Under a weeding robot, a hot-water manifold of about 2 kg comes up through a slot of 44 x 260 mm in the chassis floor, and this plate must carry it and close the slot from below. From the slot's centre, x to the tail, the floor offers M4 nuts at (±33, ±112), and the manifold, on 6 mm insulating spacers and in a foam sleeve that reaches down to the plate, takes M4 screws at (±5, ±75); five nozzles with 13 mm hexagons point down at x 0, 50 mm apart, and must come out downward. Two screw heads of 9.5 mm stand out of the floor at (30, 19) and (30, 91), and a 6 mm vent tube at (32, 126). The floor ends 47 mm ahead and 150 mm to each side, and a drain opening begins 52 mm behind. Steam and splashes reach it from below; 100 are needed a year.

One flat piece can be both lid and carrier, so that the whole manifold drops out after four screws. I laser-cut it from 1.9 mm 5052 aluminium, which stands steam without paint.

At 88 x 292 mm it overlaps the slot by 22 mm along the sides and 16 mm at the ends, and stays inside the floor's edges and clear of the drain. Its corners are rounded to 6 mm. The laser leaves sharp edges, and a hand meets them under the robot, so all of them, round the outline and the holes, are broken by 0.3 mm on both faces.

The weight goes from the inner screws to the outer ones, 46 mm away. For a jolt of five times the weight, 100 N, each outer screw takes 25 N. With 40 mm of plate sharing it, the stress is 25 x 46 / 24 mm³ = 48 MPa, so thin sheet is enough.

The nozzles spray through 20 mm holes, which clear the hexagons' corners by 2.5 mm when a nozzle is taken out. Steam that rises through them is held by the manifold's foam sleeve, which stands on the plate round all five. Three 12 mm holes let the plate lie flat over the two screw heads and round the vent tube. All eight M4 holes are 4.5 mm.

The model, in CadQuery:

```python
"""Manifold plate. Closes the slot in the tray's floor; the manifold stands on it on insulating washers."""

import math
import cadquery as cq

THIN = 1.9
BOILER_AT = (-192, 55)
BOILER_BOLT_R = 51
MANIFOLD_X = -258
VALVES = 5
VALVE_PITCH = 50
MANIFOLD_SCREWS = (5, 75)
CARRIER = (88, 292)
CARRIER_SCREWS = (33, 112)
NOZZLE_WAY_D = 20
VENT_AT = (-226, 126)
EDGE_BREAK = 0.3  # the chamfer on all cut edges, which a hand meets under the robot
CLEAR = {3: 3.4, 4: 4.5, 5: 5.5, 6: 6.6}  # clearance holes


def polar(r, angle, centre=(0, 0)):
    return centre[0] + r * math.cos(math.radians(angle)), centre[1] + r * math.sin(math.radians(angle))


def pairs(xs, y):
    return [(x, side * y) for x in xs for side in (-1, 1)]


BOILER_BOLTS = [polar(BOILER_BOLT_R, 45 * k) for k in range(8)]
LEGS = [(BOILER_AT[0] + x, BOILER_AT[1] + y) for x, y in BOILER_BOLTS[1::2]]
VALVE_YS = [(k - VALVES // 2) * VALVE_PITCH for k in range(VALVES)]
MANIFOLD_HOLES = pairs((-MANIFOLD_SCREWS[0], MANIFOLD_SCREWS[0]), MANIFOLD_SCREWS[1])
VALVE_HOLES = [(0, y) for y in VALVE_YS]
CARRIER_HOLES = pairs((-CARRIER_SCREWS[0], CARRIER_SCREWS[0]), CARRIER_SCREWS[1])

plate = (
    cq.Workplane("XY")
    .box(*CARRIER, THIN, centered=(True, True, False))
    .edges("|Z")
    .fillet(6)
)

broken = (
    plate.faces(">Z")
    .workplane(origin=(0, 0, 0))
    .pushPoints(VALVE_HOLES)
    .hole(NOZZLE_WAY_D)
    .pushPoints(MANIFOLD_HOLES + CARRIER_HOLES)
    .hole(CLEAR[4])
    .pushPoints([(x - MANIFOLD_X, y) for x, y in (VENT_AT, *LEGS[1:3])])
    .hole(12)
    .faces("|Z")
    .edges()
    .chamfer(EDGE_BREAK)
)

result = broken
```
